This is the upper half of the cooling coil round a centrifuge bowl. It must draw heat through the bowl's wall, which is stainless steel, upright and 478.4 mm across outside. Positions are from the spindle's axis, with heights from the bench.

The lower half is 8 mm tube wound on the same wall from height 180. It ends at x = −243.2, y = 0, height 239.5, heading toward −y, and our half carries on from there. The outlet must come down at x = 243.2, y = 64 and end at height 72, in a pipe of 8.2 mm bore. A steel ring of 266 mm inner radius surrounds everything, and the rim's rubber seal reaches down to height 305.

It carries R404A; allow for 30 bar. The chamber runs from −10 to +40 °C. Tube comes to us in 6 m lengths. We build 3,000 machines a year, with one of these in each.

Copper conducts well, winds easily and can be soldered to the bowl and brazed to its neighbours. The tube continues the lower half's 8 mm size, with a 1 mm wall. At 30 bar the hoop stress is 3 × 6 / (2 × 1) = 9 MPa.

Three and a half turns at 17 mm pitch climb from 239.5 to 299 mm. The tube's top is then at 303, 2 mm under the seal. The turns take 5.35 m, the tail 0.28 m and the socket 0.01 m, so the whole piece comes from one 6 m length.

The start is expanded into a socket of 8.2 mm bore, 8 mm deep, that goes over the lower half's end. Two plain ends would only butt: the braze would have a 1 mm wall to hold on and no lap, which is no sound joint for refrigerant. Expanding thins the wall to about 0.8 mm, so the hoop stress there is 3 × 8.2 / (2 × 0.8) = 15 MPa.

The socket is 9.8 mm across outside and would cut 0.9 mm into the bowl if it lay on the line of the turns. Our start therefore stands 1 mm further out and comes onto the wall within 15 degrees. That is 64 mm, about 1% of the turns. The lower half's designer is asked to ease its last 72 mm out by the same 1 mm, with the final 8 mm straight, so that it ends at x = −244.2; its y and height stay.

At the top the tube leaves the bowl on a tangent, then turns down through a 20 mm bend, 2.5 diameters. At y = 64 the tail's centre is 251.5 mm from the axis, so it passes the lower turns with 0.3 mm to spare. The bend passes the turn just below it with only 0.2 mm. Nearer than y = 63.3 it would touch. Outside, it stays 10 mm clear of the steel ring.

CAD program (CadQuery, mm):

```python
"""Upper evaporator."""

import cadquery as cq

BOWL_R = 238
BOWL_T = 1.2
COIL_D, COIL_WALL, COIL_PITCH, COIL_TURNS, COIL_Z, COIL_BEND = 8, 1, 17, 7, 180, 20
COIL_R, COIL_RISE = BOWL_R + BOWL_T + COIL_D / 2, COIL_TURNS * COIL_PITCH
TAILS = (-45, 64)
TAIL_END = 72
SOCKET_D, SOCKET_WALL, SOCKET_L, SOCKET_CONE = 8.2, 0.8, 8, 2  # bore, wall, depth, and the cone down to the tube
EASE, EASE_ANGLE = 1, 15  # how far the start stands off the bowl to make room for the socket, and the turn in which it comes back


def tube(edges, d, wall):
    path = cq.Wire.assembleEdges(edges)
    start = cq.Plane(origin=edges[0].startPoint(), normal=edges[0].tangentAt(0))
    return (
        cq.Workplane(start)
        .circle(d / 2)
        .circle(d / 2 - wall)
        .sweep(cq.Workplane(obj=path), transition="transformed")
    )


def half_turns(first):
    """Half of the evaporator's winding, which is as much as one length of tube gives."""
    half = cq.Wire.makeHelix(COIL_PITCH, COIL_PITCH / 2, COIL_R).Edges()[0]
    return [
        half.moved(cq.Location((0, 0, COIL_Z + k * COIL_PITCH / 2), (0, 0, 1), 180 * k))
        for k in range(first, first + COIL_TURNS)
    ]


def socket(end, heading):
    """The expanded start, which goes over the lower half's end and is brazed to it."""
    r, bore = SOCKET_D / 2, COIL_D / 2 - COIL_WALL
    return (
        cq.Workplane(cq.Plane(origin=end, xDir=heading, normal=(1, 0, 0)))
        .polyline([
            (-SOCKET_L, r), (0, r), (SOCKET_CONE, bore),
            (SOCKET_CONE, COIL_D / 2), (0, r + SOCKET_WALL), (-SOCKET_L, r + SOCKET_WALL),
        ])
        .close()
        .revolve(360, (0, 0, 0), (1, 0, 0))
    )


# the first half turn starts off the bowl, behind the socket's cone, and comes onto it within EASE_ANGLE
first, *turns = half_turns(COIL_TURNS)
heading = first.tangentAt(0)
lower_end = first.startPoint() - cq.Vector(EASE, 0, 0)
angle = 180 * COIL_TURNS + EASE_ANGLE
rest = (
    cq.Wire.makeHelix(COIL_PITCH, COIL_PITCH * (180 - EASE_ANGLE) / 360, COIL_R)
    .Edges()[0]
    .moved(cq.Location((0, 0, COIL_Z + COIL_PITCH * angle / 360), (0, 0, 1), angle))
)
ease = cq.Edge.makeSpline(
    [lower_end + heading * SOCKET_CONE, rest.startPoint()],
    tangents=[heading, rest.tangentAt(0)],
)

top = COIL_Z + COIL_RISE
tail = (
    cq.Workplane("YZ", origin=(COIL_R, 0, 0))
    .moveTo(0, top)
    .lineTo(TAILS[1] - COIL_BEND, top)
    .tangentArcPoint((TAILS[1], top - COIL_BEND), relative=False)
    .lineTo(TAILS[1], TAIL_END)
    .wire()
)

winding = tube([ease, rest, *turns, *tail.val().Edges()], COIL_D, COIL_WALL)
result = winding.union(socket(lower_end, heading))
```
